- Insulates the coils of a 480 V alternator from the steel core, in one slot.
- Slot: 12 mm wide and 36 mm deep below its closing wedge, straight through a core 280 mm long.
- The coils' end turns begin 10 mm beyond each face of the core; the liner may not touch them.
- Creepage: at least 6 mm of insulation beyond each face of the core.
- The coils hold 184 mm² of bare copper in each slot. To be laid in by hand, this may fill at most half of the lined room.
- The coils go in from the slot's mouth, before the wedge.
- Class H, 180 °C; varnished afterwards in vacuum. Test voltage about 2 kV to the core.
- 24,000 a year.

Heat and room set this part. Aramid paper stands 180 °C and takes up varnish, and at 0.5 mm it withstands far more than the 2 kV test.

The liner fills the slot at 36 x 12 mm outside and leaves 35 x 11 mm, or 385 mm², within. The copper then fills 48%. A 1 mm liner would leave 340 mm² and raise that to 54%, over the limit.

It is 296 mm long. That puts 8 mm beyond each face of the core, enough for creepage and 2 mm short of the end turns.

The paper is wrapped on a mandrel of 35 x 11 mm, the liner's inside, so it keeps square corners and lies against the steel. It stays open while the coils go in, and is then lapped shut over them before the wedge is driven.

CAD program (CadQuery, mm):

```python
"""Slot liner."""

import cadquery as cq

STACK = (260, 540)
STACK_L = STACK[1] - STACK[0]
SLOT_W = 12
SLOT_H = 36
SLOT_LINER_T = 0.5
SLOT_CUFF = 10

# Open while the coils go in, then lapped shut: drawn as a closed sleeve
result = (
    cq.Workplane("XY")
    .rect(SLOT_H, SLOT_W)
    .rect(SLOT_H - 2 * SLOT_LINER_T, SLOT_W - 2 * SLOT_LINER_T)
    .extrude(STACK_L / 2 + SLOT_CUFF - 2, both=True)
)
```
